An ash tray slides in and out of a sheet-metal tunnel that is open below and behind. Please close both sides with one piece, on which the tray runs.

The tray's running surface is height zero; lengths count from the stove's vertical axis. The tunnel's walls are 100 mm apart inside and end at −14 mm. They run from 107 mm in front of the axis to 91 mm behind it. The roof's underside is at 40 mm. In front, the stove's round shell has a bore of 241 mm, and the mouth's lower edge lies at −0.5 mm.

The tray is 98 mm wide and, when shut, ends 85 mm behind the axis. Leave a few millimetres behind it for stray ash. A full tray weighs about 8 N. Embers may land here, and ash must not leak into the fibre below. We build 50,000 stoves a year, with one piece in each.

Stray ash has to stay where it can be swept out, so floor and back wall are one blank of 0.8 mm 430 stainless, which stands the embers.

Between the tunnel's walls the piece is 99.6 mm wide, 0.2 mm clear of each, and is spot welded there through two lips folded down. The lips end at −14 mm, level with the walls. With these edges set flush, the running surface is at the right height without a gauge.

The back wall is folded up, the other way from the lips. Its face is 88 mm behind the axis, which leaves 3 mm behind the shut tray. Its top stops 0.2 mm under the roof, so the piece can be pushed in from below.

In front, the floor is cut to a radius of 120.3 mm and follows the shell right up to the mouth. The mouth's edge lies 0.5 mm lower, so the tray meets no step on its way out. On its way in it climbs these 0.5 mm on its bottom edge, which is rounded to 4 mm.

Past the ends of the lips the floor widens, to keep ash out of the fibre. If it stayed 96.4 mm wide, as it is between the lips' bends, it would leave a hole of about 2 × 3 mm at each front corner, beside the shell, and one of about 2 × 2 mm at each end of the back wall's bend. So this bend is as wide as the back wall, 99.6 mm. In front, two ears follow the tunnel's walls at 0.2 mm where these curve outward to the shell; ears cut straight at 99.6 mm would still leave holes of about 1 mm. The ears make the piece 102.4 mm wide there, but the curve is the same at every height, so they too pass from below.

Slits of 0.2 mm part the lips from the ears and from the back bend. The blank is therefore cut by laser: a punched slit would have to be about as wide as the sheet is thick, and would leak again. No gap at the corners is now wider than about 0.4 mm. Finer ash can still sift through, as it can through the play along the lips. The fibre must get none, so the seams all round the piece are wiped with fire cement as well: those along the lips and the back wall from outside before the tunnel goes into the shell, the one along the front edge and its ears through the mouth afterwards, flush with the floor.

The part in FreeCAD (millimetres):

```python
"""Tunnel floor."""

from math import sqrt

import FreeCAD as App
import Part
from FreeCAD import Vector

THIN = 0.5
WELD_PLAY = 0.2  # where one piece goes over another to be welded
SHELL_R = 121
BORE_R = SHELL_R - THIN
SILL = 30
MOUTH_W = 100
TRAY_H = 39
TRAY_BACK = 85
TUNNEL_T, TUNNEL_R, TRAY_PLAY, BACK_PLAY = 0.8, BORE_R - 0.2, 1, 3
TUNNEL_X = MOUTH_W / 2 + TUNNEL_T
TUNNEL_FRONT = -sqrt((BORE_R - 2 * TUNNEL_T) ** 2 - (TUNNEL_X + TUNNEL_T) ** 2)
WALL_Z = 16
FLOOR_W, FLOOR_BACK, BACK_H = MOUTH_W - 2 * WELD_PLAY, TRAY_BACK + BACK_PLAY - TUNNEL_T, TRAY_H + TRAY_PLAY + TUNNEL_T - WELD_PLAY
FLOOR_X = FLOOR_W / 2 - 2 * TUNNEL_T
SLIT = 0.2  # a laser's cut, which parts the lips from the ears and from the back bend
LIP_FRONT, LIP_BACK = TUNNEL_FRONT + SLIT, FLOOR_BACK - TUNNEL_T - SLIT
FLOOR_LIPS = [(side * FLOOR_X, (LIP_BACK + LIP_FRONT) / 2, 90 - side * 90, LIP_BACK - LIP_FRONT, SILL - WALL_Z) for side in (-1, 1)]
EAR_X, EAR_R = TUNNEL_X + TUNNEL_T, 2 * TUNNEL_T + WELD_PLAY  # the middle of the tunnel wall's outward curve, and the ear's radius round it


def wall(length, height, corner=2, t=TUNNEL_T):
    """A wall folded up at an inside radius of one thickness. The bend starts at x = 0, on the underside of the sheet."""
    def point(x, z):
        return Vector(x, -length / 2, z)

    def bend(r):
        return Part.Arc(point(0, 2 * t - r), point(r * sqrt(0.5), 2 * t - r * sqrt(0.5)), point(r, 2 * t)).toShape()

    profile = Part.Wire([
        Part.makePolygon([point(0, t), point(-t, t), point(-t, 0), point(0, 0)]),
        bend(2 * t),
        Part.makePolygon([point(2 * t, 2 * t), point(2 * t, height), point(t, height), point(t, 2 * t)]),
        bend(t),
    ])
    part = Part.Face(profile).extrude(Vector(0, length, 0))
    if corner:
        corners = [
            e for e in part.Edges
            if e.BoundBox.ZMin > height - 0.01 and e.BoundBox.YLength < 0.01
        ]
        part = part.makeFillet(corner, corners)
    return part


def tunnel_plan(half_width, back):
    front = -sqrt(TUNNEL_R**2 - half_width**2)
    left, right = Vector(-half_width, front, 0), Vector(half_width, front, 0)
    return Part.Face(Part.Wire([
        Part.makePolygon([left, Vector(-half_width, back, 0), Vector(half_width, back, 0), right]),
        Part.Arc(right, Vector(0, -TUNNEL_R, 0), left).toShape(),
    ]))


# It lies upside down, with its lips up and its back wall down.
floor = tunnel_plan(EAR_X, FLOOR_BACK).extrude(Vector(0, 0, TUNNEL_T))

# Beside the lips it is cut back to their bends, which leaves an ear at each front corner.
for side in (-1, 1):
    inner = Vector(side * (EAR_X - EAR_R), TUNNEL_FRONT, 0)
    outer = Vector(side * (EAR_X + EAR_R), TUNNEL_FRONT, 0)
    outline = Part.Wire([
        Part.makePolygon([
            outer,
            Vector(outer.x, FLOOR_BACK, 0),
            Vector(side * FLOOR_X, FLOOR_BACK, 0),
            Vector(side * FLOOR_X, TUNNEL_FRONT, 0),
            inner,
        ]),
        Part.Arc(inner, Vector(side * EAR_X, TUNNEL_FRONT - EAR_R, 0), outer).toShape(),
    ])
    floor = floor.cut(Part.Face(outline).extrude(Vector(0, 0, TUNNEL_T)))

# A row is x, y, the way the wall faces, its length and its height.
for x, y, way, length, height in FLOOR_LIPS:
    floor = floor.fuse(wall(length, height).rotated(Vector(0, 0, 0), Vector(0, 0, 1), way).translated(Vector(x, y, 0)))

back_wall = (
    wall(FLOOR_W, BACK_H, corner=0)
    .rotated(Vector(0, 0, 0), Vector(1, 0, 0), 180)
    .rotated(Vector(0, 0, 0), Vector(0, 0, 1), 90)
    .translated(Vector(0, FLOOR_BACK, TUNNEL_T))
)

result = floor.fuse(back_wall).removeSplitter()
Part.show(result)
```
